- Sets the end play of a small motor's rotor from outside and then takes its forward thrust, 165 N.
- Datum: front face of the front bearing, z = 0, forward.
- Bearing: still outer ring 14 mm outside, 12.4 mm inside. Only this ring may be touched; the inner ring turns.
- Housing: M15 x 0.5 thread from z = 1.3 to 5.25, where the housing ends; plain 14.5 mm bore below the thread.
- A turning journal, 8 mm across, reaches z = 2.75 in the middle, and a 5 mm screw passes through.
- The bearing's place varies by ±0.5 mm from motor to motor. End play is to be set to about 0.03 mm, with a tool that reaches in from the front only.
- Once set, the ring is locked with adhesive.
- 20,000 a year.

A fine thread makes the setting easy: at 0.5 mm pitch, 20° of turn is 0.028 mm.

The ring is 4.8 mm long and sits 0.45 mm inside the housing. Its first 1.8 mm is a plain nose of 13.8 mm, so the ring can still go in 0.5 mm before its thread reaches the end of the housing's.

The nose's face is relieved 0.4 mm deep up to 12.4 mm, and so touches the outer ring alone. Thrust of 165 N on that land, less the bearing's chamfered edges, gives about 8 MPa. The 8.6 mm bore clears the turning journal by 0.3 mm a side.

Two holes, 1.2 mm across and 2 mm deep, 11.5 mm apart, take a pin spanner from the front.

I turn it from C360 brass, which cuts a clean fine thread. Nose and thread come from one chucking, so that the nose bears squarely.

The model, in CadQuery:

```python
"""Preload ring."""

import cadquery as cq

RING_D = 15
RING_L = 4.8
RING_BORE = 8.6
RING_CHAMFER = 0.3
NOSE_D, NOSE_L, RELIEF_D, RELIEF_DEEP = 13.8, 1.8, 12.4, 0.4
SPANNER_SPAN, SPANNER_HOLE, SPANNER_DEEP = 11.5, 1.2, 2


def ring(outside, bore, length, z=0):
    return (
        cq.Workplane("XY", origin=(0, 0, z))
        .circle(outside / 2)
        .circle(bore / 2)
        .extrude(length)
    )


nut = ring(NOSE_D, RING_BORE, NOSE_L).union(
    ring(RING_D, RING_BORE, RING_L - NOSE_L, NOSE_L)
)
nut = nut.edges("%CIRCLE").edges(cq.selectors.RadiusNthSelector(-1)).chamfer(RING_CHAMFER)
nut = nut.cut(cq.Workplane("XY").circle(RELIEF_D / 2).extrude(RELIEF_DEEP))
nut = (
    nut.faces(">Z")
    .workplane(origin=(0, 0, RING_L))
    .pushPoints([(-SPANNER_SPAN / 2, 0), (SPANNER_SPAN / 2, 0)])
    .hole(SPANNER_HOLE, SPANNER_DEEP)
)

result = nut
```
